Four cables, a bundle 14 mm across, run through a hollow gear unit in a robot's elbow. The unit's inner shaft spins at up to 3,125 rpm and would saw through them. I need a guard between the two, fixed to the forearm, which itself rolls ±200° while the cables slide and twist inside.

Start measuring at the guard's seat, a flat 50 mm circle in the forearm's end wall. Behind it is a 27.2 mm hole through 8 mm of wall, then the spinning bore of 36 mm, which ends with its pulley at 84 mm. A rubber cable bush begins at 93 mm. There are three M3 threads on a 39 mm circle in the seat.

Greasy on the outside, no load beyond the cables' rubbing. Fifty a year.

The guard must cover the spinning bore over its full length and never touch it. A tube of 27 mm outside diameter fits the wall's hole and leaves 4.5 mm to the 36 mm bore all round. It reaches 88 mm from the seat, 4 mm past the pulley and 5 mm short of the bush.

Cables rub on it at every roll, so I choose acetal, which is slippery, stands grease and needs no coating. The 23 mm bore gives the 14 mm bundle room to twist, and the wall is 2 mm. At the flange the bore flares to 27 mm, and the far end is chamfered, so that no sharp edge meets a cable.

The flange is 48 mm across and 4 mm thick, with three 3.4 mm holes. The whole piece is turned from 50 mm rod, bored through and drilled.

CAD program (build123d, mm):

```python
"""J4 sleeve."""

import math
from collections import namedtuple
from build123d import *

LEAD = 0.6  # lead-in chamfer
PITCH = {3: 0.5, 4: 0.7, 5: 0.8, 6: 1, 8: 1.25, 10: 1.5, 12: 1.75, 16: 2, 9.525: 1.5875}
TAP_DRILL = {3: 2.5, 4: 3.3, 5: 4.2, 6: 5, 8: 6.8, 10: 8.5, 12: 10.2, 9.525: 8}
CLEAR = {3: 3.4, 4: 4.5, 5: 5.5, 6: 6.6, 8: 9, 10: 11, 12: 14, 9.525: 10.5}
Holes = namedtuple("Holes", "name kind plane points d depth")


def ring(pcd, count, start=0.0, centre=(0, 0)):
    turns = [math.radians(start + 360 * k / count) for k in range(count)]
    return [(centre[0] + pcd / 2 * math.cos(t), centre[1] + pcd / 2 * math.sin(t)) for t in turns]


def top(z, way=1):
    return Plane((0, 0, z), (1, 0, 0), (0, 0, way))


SLEEVE4 = (27, 23, 48, 4, 88)


def hole_places(holes):
    return [holes.plane.location * Pos(x, y) for x, y in holes.points]


def machine(table):
    """Cuts each row of a hole table into the part being built. A tapped hole's pilot runs three pitches deeper."""
    for h in table:
        r = h.d / 2
        outline = {
            "tap": lambda: [(r, 0), (r, -h.depth), (TAP_DRILL[h.d] / 2, -h.depth), (TAP_DRILL[h.d] / 2, -h.depth - 3 * PITCH[h.d])],
            "seat": lambda: [(r + LEAD, 0), (r, -LEAD), (r, -h.depth)],
            "sink": lambda: [(r, 0), (r - h.depth, -h.depth)],
        }.get(h.kind, lambda: [(r, 0), (r, -h.depth)])()
        cutter = Solid.revolve(Face(Wire.make_polygon([(x, 0, z) for x, z in [(0, 0), *outline, (0, outline[-1][1])]])), 360, Axis.Z)
        add([place * cutter for place in hole_places(h)], mode=Mode.SUBTRACT)


def turned(profile, mode=Mode.ADD):
    """A profile of (diameter, z), revolved about z in the part being built."""
    revolve(Face(Wire.make_polygon([(d / 2, 0, z) for d, z in profile])), Axis.Z, mode=mode)


SLEEVE4_SCREWS = ring(39, 3)


def sleeve_profile(sleeve):
    d, bore, flange, t, length = sleeve
    return [(d - 1, -length), (d, 0.5 - length), (d, 0), (flange, 0), (flange, t - 0.5), (flange - 1, t)], [(bore + 1, -length), (bore, 0.5 - length),
            (bore, t - 2), (bore + 4, t)]


SLEEVE4_HOLES = [Holes("screws", "drill", top(SLEEVE4[3]), SLEEVE4_SCREWS, CLEAR[3], SLEEVE4[3])]
profile = sleeve_profile(SLEEVE4)
holes = SLEEVE4_HOLES

with BuildPart() as part:
    turned(profile[0] + profile[1][::-1])
    machine(holes)

result = part.part
```
